With this handle an operator pushes a folded mast half up until it stands on its post, using up to 260 N. It hangs on an 8 mm pin through a swivel stem 25.5 mm in diameter with a ball end, and must swing from square to the stem until it is in line with it; with the mast up, the pin is 2.29 m above the floor and the free end should hang between 0.6 and 1.0 m. Stowed, it lies on a rest 982 mm across from the pin and 833 mm below it, a 360 mm stiffening strip is welded to one side, and 800 a year will work in wet mortar.

The stowed rest is 1.29 m from the pin, and the hanging end must come down into reach. A length of 1545 mm along the middle, with the pin 14 mm from one end, does both: it overhangs the rest by about 240 mm and hangs to 0.75 m.

The swivel's ball fits inside the handle, so I use 30 × 30 × 2 square tube, 26 mm inside. One wall is slotted over that full width, from the end to 13 mm past the pin. The stem can then pass from the side of the tube to its end as the handle swings.

Material is anodised 6063-T6, light to lift and weldable to the strip. As a strut the tube buckles at π² × 70 000 × 29 400 / 1531² = 8.7 kN, far above 260 N.

It is sawn, slotted and drilled 8.2 mm for the pin. The far end is mitred at 45°, and a 3.3 mm hole sits 15 mm from the pin.

The model, in build123d:

```python
"""Handle. Along z from its pin, which runs along x; the back wall is slotted for the swivel, and the far end is mitred."""

from build123d import *

PILOT = {2.9: 2.3, 4.2: 3.3}  # for tapping screws
HANDLE = 30
HANDLE_WALL = 2
HANDLE_L = 1545
HANDLE_TAIL = 14
HANDLE_SCREW_AT = 15
SWIVEL_PIN_D = 8
FACE_Y = -110


def at(point, z=(0, 0, 1), x=None):
    """A place whose z points the given way."""
    z = Vector(z).normalized()
    return Location(Plane(point, x or ((0, 1, 0) if abs(z.X) > 0.9 else (1, 0, 0)), z))


def front(point, y=FACE_Y):
    """At a point (x, z) of the front view, with z toward the operator."""
    return at((point[0], y, point[1]), (0, -1, 0))


DOWN = (Align.CENTER, Align.CENTER, Align.MAX)


def drill(d, depth, *places):
    """Holes that run in from each place, against its z."""
    with Locations(*places):
        Cylinder(d / 2, depth, align=DOWN, mode=Mode.SUBTRACT)


def box_section(w, h, wall):
    """Adds a rectangular tube's section."""
    RectangleRounded(w, h, 1.5 * wall)
    RectangleRounded(w - 2 * wall, h - 2 * wall, 0.5 * wall, mode=Mode.SUBTRACT)


def box_tube(w, h, wall, length):
    with BuildPart() as tube:
        with BuildSketch():
            box_section(w, h, wall)
        extrude(amount=length / 2, both=True)
    return tube.part


HANDLE_SLOT, HANDLE_SCREW = HANDLE - 2 * HANDLE_WALL, front((0, HANDLE_SCREW_AT), -HANDLE / 2)

with BuildPart() as handle:
    with Locations((0, 0, HANDLE_L / 2 - HANDLE_TAIL + HANDLE / 2)):
        add(box_tube(HANDLE, HANDLE, HANDLE_WALL, HANDLE_L + HANDLE))
    split(bisect_by=Plane((0, 0, HANDLE_L - HANDLE_TAIL), z_dir=(-1, 0, -1)))
    with BuildSketch(Plane.XZ.offset(-HANDLE / 2)):
        with Locations((0, -HANDLE_TAIL)):
            SlotCenterToCenter(2 * HANDLE_TAIL, HANDLE_SLOT, rotation=90)
    extrude(amount=1.5 * HANDLE_WALL, mode=Mode.SUBTRACT)
    drill(SWIVEL_PIN_D + 0.2, HANDLE, at((HANDLE / 2, 0, 0), (1, 0, 0)))
    drill(PILOT[4.2], HANDLE_WALL, HANDLE_SCREW)

result = handle.part
```
